- Closes the tail end of a linear stage's steel U-rail, holds the screw's floating bearing and carries one end of the cover.
- Datum: the rail's end face, its centre plane and the mounting face below it. The rail is 60 wide and 23.6 high.
- Rail end: M3 threads at ±26, heights 5.5 and 19; 3 mm dowels at ±26, height 12.25, standing out 3 mm.
- Screw axis at height 21. The bearing, 13 outside, lies 1 to 6 mm beyond the rail and must slide endwise. The shaft ends at 8 mm; a hexagon key must reach it from outside.
- Rubber stop: two 4.4 mm pegs, 4 long, at ±10.5, height 13. An overrun pushes on it with about 4 kN.
- Cover: 53.6 wide inside, lips down to height 33.5. It rests at height 40 and has M3 screws at ±12, 5.3 mm beyond the rail.
- Indoors, dusty; 1,000 a year.

At 1,000 a year a casting die is hard to pay back, so I mill the housing from 6061-T6 flat bar and anodise it. The bearing seat and dowel holes are cut in one set-up with the rail face, which keeps the screw in line.

The housing is 11 mm long. A 5 mm flange takes the rail screws; behind it the lower body narrows to 41 mm to clear their heads. The overrun puts 4,000 / (4 × 5.03) = 199 MPa in those screws.

The seat is 13.02 mm in diameter and 7.2 deep, so the bearing can slide. A 12 mm hole goes on through for the key. One dowel sits in a round hole and the other in a slot, so their spacing can't bind. The round hole leaves only 1 mm of flange behind it.

The top steps in to 51.5 mm, about 1 mm clear of the cover on each side. The underside stands 1.2 mm above the mounting face, so only the rail touches the base.

The part in CadQuery (millimetres):

```python
"""Tail housing. x = 0 is the face that meets the rail."""

import cadquery as cq

AXIS_Z = 21  # the screw's height
LEAD_IN = 0.3  # chamfer on bores, spigots and shaft ends
PITCH = {2: 0.4, 3: 0.5, 5: 0.8}
CLEARANCE = {2: 2.2, 3: 3.4, 5: 5.5}
DRILL_PAST = 2  # pitches of drilled hole beyond a thread
BOLT_Y, BOLT_Z = 26, (5.5, 19)  # M3 cap screws with captive washers
BOLTS = [(side * BOLT_Y, z) for side in (-1, 1) for z in BOLT_Z]
PIN_D = 3
PIN_PLAY, PIN_SLOT, PIN_HOLE_DEEP = 0.01, 0.4, 3.5  # in a housing one stands in a reamed hole, the other in a slot so much longer
REAM_STOCK, REAM_PAST = 0.2, 0.5  # the drilled hole is so much smaller and deeper
PINS = [(side * BOLT_Y, sum(BOLT_Z) / 2) for side in (-1, 1)]
COVER_SEAT_Z = 40
COVER_SCREW_Y = 12
COVER_SCREW_X = (-5.3, 204.6)
COVER_SCREW_DEEP = 7
HOUSING_W, HOUSING_BOTTOM = 59.5, 1.2
BODY_W, BODY_R, WING_Z = 41, 3, 25  # the narrow lower body leaves room for the screws
SEAT_W, EDGE_R = 51.5, 1  # the top that carries the cover
NECK = (BODY_W / 2, WING_Z)
CORNER_R = 1.7  # inside corners
TAIL_L = 11
TAIL_FLANGE = 5
TAIL_FLANGE_R = 5
TAIL_LEDGE_Z = 31.5
TAIL_MOUTH_D = 12
TAIL_BEARING_OD = 13
TAIL_SEAT_DEEP = 7.2
FLOAT_PLAY = 0.02
PEG_D = 4
PEG_Y = 10.5
PEG_Z = 13
PEG_HOLE_DEEP = 4.5


def rounded_outline(corners):
    """A sketch through corners (u, v) or (u, v, radius)."""
    points = [corner[:2] for corner in corners]
    outline = cq.Sketch().polygon([*points, points[0]])
    for u, v, radius in (corner for corner in corners if len(corner) == 3):
        outline.reset().vertices(cq.selectors.NearestToPointSelector((u, v, 0))).fillet(radius)
    return outline.reset()


def symmetric_outline(right_half):
    return rounded_outline([*right_half, *((-u, *rest) for u, *rest in reversed(right_half))])


def tapped_hole(places, size, deep):
    return places.cboreHole(size - PITCH[size], size, deep, deep + DRILL_PAST * PITCH[size])


def seat_hole(places, d, deep):
    return places.cskHole(d, d + 2 * LEAD_IN, 90, deep)


def pin_seats(housing):
    """The room of the two dowels in a housing's rail face: a reamed hole, and a slot that points at it."""
    (round_hole, slot), width = PINS, PIN_D + PIN_PLAY
    housing = seat_hole(housing.pushPoints([round_hole]), width, PIN_HOLE_DEEP)
    housing = housing.pushPoints([round_hole]).hole(PIN_D - REAM_STOCK, PIN_HOLE_DEEP + REAM_PAST)
    housing = housing.pushPoints([slot]).slot2D(PIN_SLOT + width, width).cutBlind(-PIN_HOLE_DEEP)
    mouth = width + 2 * LEAD_IN
    return housing.pushPoints([slot]).slot2D(PIN_SLOT + mouth, mouth).cutBlind(-LEAD_IN, taper=45)


def cover_seat(ledge_z):
    """The corners of a housing's upper right side, where it steps in under the cover."""
    return [(HOUSING_W / 2, ledge_z, EDGE_R), (SEAT_W / 2, ledge_z, CORNER_R), (SEAT_W / 2, COVER_SEAT_Z, EDGE_R)]


def flange_section(ledge_z, corner_r):
    return symmetric_outline([(HOUSING_W / 2, HOUSING_BOTTOM, corner_r), *cover_seat(ledge_z)])


def body_section(neck, *upper):
    """The narrow lower body, and the wings above the screw heads."""
    return symmetric_outline([(BODY_W / 2, HOUSING_BOTTOM, BODY_R), neck, (HOUSING_W / 2, WING_Z), *upper])


flange = cq.Workplane("YZ").placeSketch(flange_section(TAIL_LEDGE_Z, TAIL_FLANGE_R)).extrude(-TAIL_FLANGE)
body = (
    cq.Workplane("YZ")
    .placeSketch(body_section((*NECK, CORNER_R), *cover_seat(TAIL_LEDGE_Z)))
    .extrude(-TAIL_L)
)
housing = flange.union(body)
housing = housing.pushPoints([(0, AXIS_Z)]).hole(TAIL_MOUTH_D)
housing = seat_hole(housing.pushPoints([(0, AXIS_Z)]), TAIL_BEARING_OD + FLOAT_PLAY, TAIL_SEAT_DEEP)
housing = housing.pushPoints(BOLTS).hole(CLEARANCE[3], TAIL_FLANGE)
housing = pin_seats(housing)
housing = seat_hole(housing.pushPoints([(-PEG_Y, PEG_Z), (PEG_Y, PEG_Z)]), PEG_D, PEG_HOLE_DEEP)
cover_screws = housing.copyWorkplane(cq.Workplane("XY", origin=(0, 0, COVER_SEAT_Z))).pushPoints(
    [(COVER_SCREW_X[0], side * COVER_SCREW_Y) for side in (-1, 1)]
)
housing = tapped_hole(cover_screws, 3, COVER_SCREW_DEEP)

result = housing
```
